- Holds the safety switch that stops a packaging machine when its cabinet door is opened, and stops the door as it shuts.
- Origin: the switch's axis, on the face toward the door. Sizes in mm.
- Switch: snaps into a cut-out 16 wide and 12 high, in sheet 1.5 thick. Its rim is 20 x 16, and its body reaches 24 behind the origin.
- Door: the edge of its folded rim, 1.2 thick, comes to rest in the plane of the origin, 22 to the side of the axis.
- Cabinet post: a 1.2 lip of stainless 304 on that same side, from 25 to 26.2 off the axis. Its edge ends in the same plane, and there is free space behind the post.
- Load: the push of a hand shutting the door.
- Indoors, wiped daily. 300 a year.

The switch and the door's rim both need a face in the same plane, so one flat plate serves both. It is cut by laser from stainless 304, to match the post it is welded to.

The thickness is 1.5 because the switch's catches are made to grip that sheet. The plate is 50 x 34. It runs 34 to the post's side of the switch, which takes it across the lip and nearly 8 mm beyond, so there is room for a weld behind the lip.

The door lands only 3 mm from the lip, so a hard push hardly bends the plate at the switch. But the plate lies on the inner end of the lip, and the door pushes it off: the weld alone holds it. With a hard push taken as 300 N, a 1.2 fillet behind the lip only, 34 long with a throat of 0.85, would be prised open at 300 x 5.1 / 4.1 = 370 MPa, and 304 yields at about 210. So the lip is welded to the plate on both sides, over the full 34. The two fillets then work as a pair 1.8 apart, and the one toward the door carries 300 x 5.1 / 1.8 = 850 N, or about 30 MPa. Its leg is 1.2 too, which leaves 1.8 mm to the door's rim. Because door and switch share this one face, the plunger's travel does not depend on a second bracket.

Round the cut-out 8 mm of sheet is left at the free end and 11 mm above and below, so the switch's rim is supported all round.

The part in CadQuery (millimetres):

```python
"""Switch tab. The face toward the door is z = 1.5, and the post is on the -x side."""

import cadquery as cq

STOUT = 1.5
DOOR_SWITCH_CUTOUT = (16, 12)


def pad(length, width, height, radius, center=(0, 0)):
    """A rectangle with round corners, raised from the XY plane."""
    return (
        cq.Workplane("XY")
        .center(*center)
        .rect(length, width)
        .extrude(height)
        .edges("|Z")
        .fillet(radius)
    )


tab = pad(50, 34, STOUT, 2, (-9, 0))
tab = tab.cut(pad(*DOOR_SWITCH_CUTOUT, STOUT, 0.5))

result = tab
```
